A museum robot has a glowing red panel on its chest. Design the window.
- It sits in a rebate in the front of a painted nylon shell: 72 × 23 mm, corner radius 6 mm, 3 mm deep.
- Behind the rebate is an opening of 67 × 18 mm, which leaves a lip all round.
- A board with six white LEDs shines through from behind; the panel must look red.
- Visitors will touch and press it, and it gets wiped clean. Nothing may stand out to be picked at.
- Indoors, at room temperature. Two a year.

The LEDs are white, so the window has to supply the colour. Red acrylic sheet does that through its full thickness, and wiping can't take the colour off as it could a film.

The pane is 2 mm thick, in a rebate 3 mm deep. A 3 mm pane would leave no room for the glue under it: 0.2 mm of glue would put the face 0.2 mm proud, and cast sheet sold as 3 mm can add up to 0.7 mm. A fingernail would find that edge. 2 mm sheet measures 2.6 mm at most, so with its glue it stays at least 0.2 mm below the shell's face. A thumb that presses with 100 N over the 18 mm opening bends it to about 25 MPa, or 50 MPa if the sheet is as thin as 1.4 mm, and acrylic bears about 70 MPa. Laser cutting suits two a year and leaves a clean edge on acrylic.

The outline is 0.25 mm smaller than the rebate all round: 71.5 × 22.5 mm. That gap takes up paint in the rebate and a little adhesive. About 2.2 mm of the pane overlaps the lip on every side. It is glued there, and a visitor's push presses it onto the lip instead of peeling it off. There are no screw holes, which would show against the light and start cracks.

The model, in CadQuery:

```python
"""Red window."""

import cadquery as cq

RED_WINDOW = (-110, 15, 72, 23)
PANE_T = 2  # the rebate is 3 deep, which leaves room for the glue and the sheet's tolerance


def make_red_window():
    """A window's acrylic, glued into the rebate of its shell."""
    width, height = RED_WINDOW[2:]
    return (
        cq.Workplane("XY")
        .rect(width - 2 * 0.25, height - 2 * 0.25)
        .extrude(PANE_T)
        .edges("|Z")
        .fillet(6 - 0.25)
    )


result = make_red_window()
```
